- This part closes the upper left side, as seen from ahead, of a four-wheeled pool robot.
- Datum: x outward from the centre plane, y rearward from the front axle, z from the floor, in mm.
- Chassis bosses for 4 mm screws, (y, z) with seat x: (−60, 128) at 157; (45, 172), (150, 172), (255, 172) and (322, 130) at 147.
- Front wheel: axis at z 107, tyre radius 107 with its inner face at x 172, rim face at x 174.
- Rear wheel: axis at y 245, z 107, same radius, tyre from x 161 to 203.
- Both wheels' axle bosses are 19 across.
- A lower cover, the gear cover, meets it at z 105; ahead of y −75, within 98.7 of the front wheel's axis, at z 95.
- The front cover meets it above z 135, along a rounded line in plan through (x, y) (112, −114), (134, −86), (149, −54), (155, −8) and (156, 36), and ends at y 36.
- The chassis' brush hood lies inside it ahead of y 19, up to z 159 and out to about x 142 at z 108.
- The tail cover reaches out to x 142.6 behind y 338.
- A foam float, 19 thick, lies behind it from x 132.5, between y 24 and 302 and z 136 and 208. It has a hole 15.5 across for each of the three upper screws' wells.
- A lid arm swings down inside x 152, behind y 334 and above z 211.
- Wet, sunny, knocked against pool walls. 30,000 a year.

ASA keeps its colour and toughness outdoors, and injection moulding gives the double-curved skin with a 2.8 mm wall.

The rear tyre stands 11 mm further in than the front one. The side therefore steps in from x 169 to a waist at x 158, which leaves 3 mm to both tyres. Round the front axle the upper half of a raised disc of 97.5 mm radius comes to x 170.5, 3.5 mm from the rim, and closes off the upper half of the wheel's open side. Over the rear wheel a haunch reaches out to x 181. Its arch has a radius of 110 mm, so the tyre has 3 mm of room. An arch of 112 mm would give the tyre 5 mm, but cut into the haunch's top: right above the rear axle the outer edge would be only 1 mm thick instead of 2.8 mm, too thin for a part that gets knocked. With 110 mm the edge is 3 mm thick there, which is a full wall.

The five screws sit in sunk wells. Four of them lie within the wheels' outlines and are hidden once the wheels are on; the price is that the wheels come off first for service. The lower edge is notched round the axle bosses, and the upper rear corner is cut away for the lid's arm.

CAD program (CadQuery, mm):

```python
"""Left side cover, left as seen from ahead of the robot. It is built as the right one, with x outward, then mirrored, so the result lies at negative x."""

import math
import cadquery as cq

FAR = 500  # beyond the robot
SEAM = 0.4  # between covers
CLEAR_D = 4.4
SEAT = 3
WELL_D = 9.4
WELL_OUT = 14
TYRE_R = 107
WHEELBASE = 245
FRONT_AXLE, REAR_AXLE = (0, TYRE_R), (WHEELBASE, TYRE_R)
AXLE_BOSS_D = 19
HULL = [(-30, 15, 1, 7, 135), (-56, 19, 1, 8, 135), (-77, 34.5, 2, 12, 135), (-97, 66, 3, 15, 130), (-108, 105, 5, 15, 125), (-107, 140, 7, 17, 110),
        (-98, 166, 7, 15, 110), (-80, 186, 6, 11, 115), (-52, 204, 6, 8, 125), (-20, 214, 8, 7, 135), (30, 221, 9, 7, 140), (100, 228, 6, 9, 145),
        (180, 229, 4, 10, 145), (260, 229, 4, 11, 140), (322, 230, 4, 12, 135), (352, 217, 4, 14, 125), (361, 178, 3, 16, 125), (357, 142, 2, 16, 128),
        (351, 107, 1, 15, 130), (344, 78, 1, 14, 130), (326, 44, 1, 13, 132), (299, 22, 1, 11, 135), (272, 16, 1, 9, 135), (240, 16, 1, 9, 135)]
FLANK, REAR_FLANK, WALL = 169, 158, 2.8
WAIST = [(FLANK, 75, 107), (REAR_FLANK, 135, 107), (REAR_FLANK, 165, 215)]  # three points of the slope between the two flanks
RING_R, RING_X, RING_BOTTOM, RING_EDGE = 97.5, 170.5, 31, 4.5
ARCH_R, HAUNCH_X = 110, 181  # the arch leaves 3 to the tyre, and 3 of the haunch's edge above it
HAUNCH_ROOT = [(120, 168), (173, 228), (358, 228), (358, 168)]  # y, z where the haunch starts inside the body
HAUNCH_ROOT_X = 141
HAUNCH_TIP = [(159, 160), (212, 220), (250, 220), (250, 160)]
SPLIT_Z, COVER_X = 105, 143  # seam between side cover and gear cover; their inner edge
SPLIT_STEP = (-75, 95)  # ahead of this y the seam crosses the wheel ring at this height
FRONT_SEAM = [(112, -114), (134, -86, 90), (149, -54, 120), (155, -8, 150), (156, 36)]
MOUTH = [(144.5, 0), (139, 108, 110), (128, 155.5, 20)]
HOOD_WALL = 3.5
DECK_Z = 210
CHASSIS_X = 132.5
CHASSIS_FRONT = 16
SIDE_SCREWS = [(-60, 128, 137, 157), (45, 172, CHASSIS_X, 147), (150, 172, CHASSIS_X, 147), (255, 172, CHASSIS_X, 147),
               (322, 130, CHASSIS_X, 147)]  # y, z, root and seat of the boss
HINGE = (340, 230)


def whole(half):
    """An outline from its right half."""
    return [*half, *((-x, *rest) for x, *rest in half[::-1] if x)]


def turns(corners):
    """Each corner with its radius and the directions in and out of it."""
    points = [cq.Vector(c[0], c[1]) for c in corners]
    return [(p, c[2] if len(c) > 2 else 0, (p - points[k - 1]).normalized(), (points[(k + 1) % len(points)] - p).normalized())
            for k, (p, c) in enumerate(zip(points, corners))]


def grown(corners, amount):
    """An outline offset outward."""
    amount *= math.copysign(1, sum(a[0] * b[1] - a[1] * b[0] for a, b in zip(corners, [*corners[1:], corners[0]])))
    out = []
    for p, radius, before, after in turns(corners):
        q = p + (before + after).cross(cq.Vector(0, 0, 1)) * (amount / (1 + before.dot(after)))
        out.append((q.x, q.y, radius and max(radius + amount * math.copysign(1, before.cross(after).z), 0.5)))
    return out


def outline(sketch, corners):
    """A closed wire on a workplane from corners (u, v) or (u, v, radius)."""
    for k, (p, radius, before, after) in enumerate(turns(corners)):
        half = before.getAngle(after) / 2
        start = p - before * (radius * math.tan(half))
        sketch = sketch.lineTo(start.x, start.y) if k else sketch.moveTo(start.x, start.y)
        if radius * half > 1e-6:
            middle = p + (after - before).normalized() * (radius * (1 / math.cos(half) - 1))
            end = p + after * (radius * math.tan(half))
            sketch = sketch.threePointArc((middle.x, middle.y), (end.x, end.y))
    return sketch.close()


def peg(at, d, start, end, draft=0.0):
    """A round boss or hole along x, of diameter d at start; draft narrows it toward the end."""
    base, way = cq.Vector(start, *at), cq.Vector(math.copysign(1, end - start), 0, 0)
    length = abs(end - start)
    if draft:
        return cq.Workplane(obj=cq.Solid.makeCone(d / 2, d / 2 - length * math.tan(math.radians(draft)), length, base, way))
    return cq.Workplane(obj=cq.Solid.makeCylinder(d / 2, length, base, way))


def slab(x=(-FAR, FAR), y=(-FAR, FAR), z=(-FAR, FAR)):
    return cq.Workplane("XY", origin=(x[0], y[0], z[0])).box(x[1] - x[0], y[1] - y[0], z[1] - z[0], centered=False)


def beyond(point, normal, depth):
    """All that lies outside a slope, from depth below it."""
    slope = cq.Plane(point, normal.cross(cq.Vector(0, 0, 1)), normal)
    return cq.Workplane(slope).workplane(offset=-depth).rect(2 * FAR, 2 * FAR).extrude(FAR + depth)


def curve(knots, values):
    """A natural cubic spline through one column of a table."""
    h = [b - a for a, b in zip(knots, knots[1:])]
    rate = [(b - a) / d for a, b, d in zip(values, values[1:], h)]
    bend = [0.0] * len(knots)
    for _ in range(30):
        for i in range(1, len(h)):
            bend[i] = (6 * (rate[i] - rate[i - 1]) - h[i - 1] * bend[i - 1] - h[i] * bend[i + 1]) / (2 * (h[i - 1] + h[i]))

    def value(t):
        i = min(max(sum(k <= t for k in knots) - 1, 0), len(h) - 1)
        a, b = knots[i + 1] - t, t - knots[i]
        return (bend[i] * a**3 + bend[i + 1] * b**3) / (6 * h[i]) + (values[i] / h[i] - bend[i] * h[i] / 6) * a + (values[i + 1] / h[i] - bend[i + 1] * h[i] / 6) * b

    return value


HULL_RUN = [0]
for a, b in zip(HULL, HULL[1:]):
    HULL_RUN.append(HULL_RUN[-1] + math.dist(a[:2], b[:2]))
HULL_CURVES = [curve(HULL_RUN, column) for column in zip(*HULL)]


def hull(depth=0.0):
    """All that lies deeper than depth inside the body."""

    def point(x, run):
        y, z, crown, shoulder, start = (c(run) for c in HULL_CURVES)
        inset = lambda at: crown * (at / 150) ** 2 + shoulder * max((abs(at) - start) / (FLANK - start), 0) ** 3
        total = inset(x) + depth * math.hypot(1, inset(x + 0.5) - inset(x - 0.5))
        dy, dz = (c(run + 0.5) - c(run - 0.5) for c in HULL_CURVES[:2])
        return cq.Vector(x, y + total * dz / math.hypot(dy, dz), z - total * dy / math.hypot(dy, dz))

    sections = []
    for k in range(-17, 18):
        points = [point((FLANK - depth) * k / 17, HULL_RUN[-1] * i / 50) for i in range(51)]
        sections.append(cq.Wire.assembleEdges([cq.Edge.makeSpline(points, parameters=[float(i) for i in range(51)]),
                                               cq.Edge.makeLine(points[-1], points[0])]))
    return cq.Workplane(obj=cq.Solid.makeLoft(sections))


def flank(depth=0.0):
    """The right side of the body with its wheel ring, waist and haunch, deeper than depth; only the arch gets no wall, so the haunch is open toward the tyre."""
    a, b, c = (cq.Vector(*p) for p in WAIST)
    waist = beyond(a, (b - a).cross(c - b), depth).intersect(slab(x=(REAR_FLANK - depth, FAR)))

    ring_back, bottom = COVER_X - 13, RING_BOTTOM + depth
    below = (
        cq.Workplane("XZ")
        .polyline([(RING_X, bottom), (ring_back, bottom - (RING_X - ring_back) * math.tan(math.radians(2))), (ring_back, -FAR), (RING_X, -FAR)])
        .close()
        .extrude(FAR / 2, both=True)
    )
    ring = (
        peg(FRONT_AXLE, 2 * (RING_R - depth), RING_X - depth, COVER_X - 12, -1.5)
        .cut(below)
        .faces(">X").edges().fillet(RING_EDGE - depth)
    )

    haunch = (
        cq.Workplane("YZ", origin=(HAUNCH_ROOT_X, 0, 0))
        .polyline(HAUNCH_ROOT).close()
        .workplane(offset=HAUNCH_X - HAUNCH_ROOT_X)
        .polyline(HAUNCH_TIP).close()
        .loft(ruled=True)
    )
    if depth:
        for facet in haunch.faces().vals():
            if facet.normalAt().x > 0.01:
                haunch = haunch.cut(beyond(facet.Center(), facet.normalAt(), depth))
    haunch = haunch.cut(peg(REAR_AXLE, 2 * ARCH_R - 1.4 * depth, 100, 200)).cut(slab(z=(0, 176 + depth)))

    return hull(depth).intersect(slab(x=(100 + depth, FAR))).cut(waist).union(ring).union(haunch)


def side_shell():
    """Side cover and gear cover before they are parted."""
    front = outline(cq.Workplane("XY", origin=(0, 0, 135)), grown(whole(FRONT_SEAM), SEAM)).extrude(260 - 135)
    # the room of the brushes, with the hood around it
    back = CHASSIS_FRONT + 6
    mouth = outline(cq.Workplane("XZ", origin=(0, back, 0)), grown(whole(MOUTH), HOOD_WALL + SEAM)).extrude(back + 150)
    shell = (
        flank()
        .cut(flank(WALL))
        .cut(slab(x=(0, COVER_X), y=(CHASSIS_FRONT, FAR)))
        .cut(front)
        .cut(mouth)
    )
    for at in (FRONT_AXLE, REAR_AXLE):
        shell = shell.cut(peg(at, AXLE_BOSS_D + 1.6, 150, 180))
    return shell


def arm_room():
    """Where the right hinge pin goes in and the end of the lid's arm swings down."""
    return slab(x=(0, 152), y=(HINGE[0] - 6, FAR), z=(DECK_Z + 1, FAR))


def under_seam(gap=0.0):
    """The gear cover's share of the side, grown by gap."""
    step = peg(FRONT_AXLE, 2 * (RING_R + 1.2 - gap), 0, FAR).intersect(slab(y=(-FAR, SPLIT_STEP[0] - gap), z=(SPLIT_STEP[1] + gap, FAR)))
    return slab(z=(0, SPLIT_Z + gap)).cut(step)


def make_side_cover_right():
    cover = side_shell().cut(under_seam(SEAM)).cut(arm_room())
    inside = flank(WALL / 2)
    for y, z, _, seat in SIDE_SCREWS:
        cover = (
            cover
            .union(peg((y, z), WELL_OUT, seat, 180, -1).intersect(inside))
            # the room for a screw's head and shank in a sunk seat
            .cut(peg((y, z), WELL_D, seat + SEAT, 180, -1))
            .cut(peg((y, z), CLEAR_D, seat, seat + SEAT))
        )
    return cover


result = make_side_cover_right().mirror("YZ")
```
